We need 100,000 masts a year to hold small dishes off walls and roofs, outdoors.

Datum: the pivot axis, 70 mm from the wall, with 68 mm free behind it. The mast swings 50 degrees each way from square to the wall, between cheeks 38.6 mm apart and 2 mm thick. The M6 pivot bolt's square neck, 8.8 mm across corners, reaches 2 mm in from the right cheek. Behind the pivot, at 42 mm, an M6 bolt locks the mast to each cheek: 14.2 mm head inside the mast, 6.4 mm square neck 3 mm long, nut outside.

Dish clamps need 90 mm of straight, 38 mm round mast. It must stand plumb on a flat roof and on a wall, there with its axis at least 240 mm out or, refitted, at most 180 mm.

Top load: 133 N down and 133 N level, times 1.5. Mass limit: 0.8 kg.

Two reaches from one mast suggest a bent tube with unequal legs and the same holes at both ends. Legs of 270 and 108 mm put the plumb axis 275 or 156 mm from the wall. A 47 degree bend needs 43 degrees of swing on a wall and 47 on a flat roof, both inside the 50.

I choose welded galvanised DX51D tube, 38 x 1.5 mm, powder coated. A 1 mm wall plus the 2 mm cheek would only equal the lock bolt's 3 mm neck, and the nut might not clamp. A 2 mm wall would weigh 0.89 kg.

The tube is draw-bent over a mandrel at 152 mm radius, then holed, so that the holes lie square to the bend. The 7 mm square holes sit 14 mm from each rim. That ends the tail 56 mm behind the pivot, and its corner sweeps 59 mm of the 68 available. The pivot hole is 6.6 mm, opened to 9.2 mm in the right-hand wall to turn round the neck.

The model, in OpenSCAD:

```openscad
// Mast tube.

$fn = 96;

TUBE_D = 38;  // takes the dish clamps for 38 mm (1.5 inch) masts
TUBE_WALL = 1.5;
LONG_LEG = 270;
SHORT_LEG = 108;
BEND_ANGLE = 47;
BEND_R = 4 * TUBE_D;
END_CHAMFER = 0.3;
SQUARE = 7;  // takes the square neck of an M6 carriage bolt, ISO 8678 or DIN 603
SQUARE_R = 0.3;
SQUARE_FROM_END = 14;
PIVOT_HOLE_D = 6.6;  // ISO 273 clearance for M6
NECK_HOLE_D = 9.2;  // the wall under the pivot bolt's head turns round its DIN 603 neck
LOCK_R = 42;  // from the pivot to the lock bolts
TAIL = SQUARE_FROM_END + LOCK_R;

DIR_X = cos(BEND_ANGLE);
DIR_Y = sin(BEND_ANGLE);
BEND_END = [LONG_LEG - TAIL + BEND_R * DIR_Y, BEND_R * (1 - DIR_X)];
TOP = [BEND_END[0] + SHORT_LEG * DIR_X, BEND_END[1] + SHORT_LEG * DIR_Y];

eps = 0.01;

// A straight length of tube along X, with its chamfered rim at the origin
module straight_tube(length) {
    r = TUBE_D / 2;
    rotate([0, 90, 0])
        rotate_extrude()
            polygon([
                [r - TUBE_WALL, 0],
                [r - END_CHAMFER, 0],
                [r, END_CHAMFER],
                [r, length],
                [r - TUBE_WALL, length]
            ]);
}

// X points into the tube from its end, and Z to the pivot bolt's head when that end is between the cheeks
module leg(length) {
    difference() {
        straight_tube(length + eps);

        // square hole
        translate([SQUARE_FROM_END, 0, 0])
            linear_extrude(height = 2 * TUBE_D, center = true)
                offset(r = SQUARE_R)
                    offset(delta = -SQUARE_R)
                        square(SQUARE, center = true);

        // pivot hole
        translate([TAIL, 0, 0])
            cylinder(h = 2 * TUBE_D, d = PIVOT_HOLE_D, center = true);

        // neck hole
        translate([TAIL, 0, 0])
            cylinder(h = TUBE_D, d = NECK_HOLE_D);
    }
}

module bend() {
    translate([LONG_LEG - TAIL, BEND_R, 0])
        rotate([0, 0, -90])
            rotate_extrude(angle = BEND_ANGLE, $fn = 360)
                translate([BEND_R, 0])
                    difference() {
                        circle(d = TUBE_D, $fn = 96);
                        circle(d = TUBE_D - 2 * TUBE_WALL, $fn = 96);
                    }
}

// The centre line runs in the XY plane: from the tail along X, through the pivot at the origin.
// The tail has the same holes as the top, so that either leg goes between the cheeks
union() {
    translate([-TAIL, 0, 0])
        rotate([180, 0, 0])
            leg(LONG_LEG);

    bend();

    translate([TOP[0], TOP[1], 0])
        rotate([0, 0, BEND_ANGLE + 180])
            leg(SHORT_LEG);
}
```
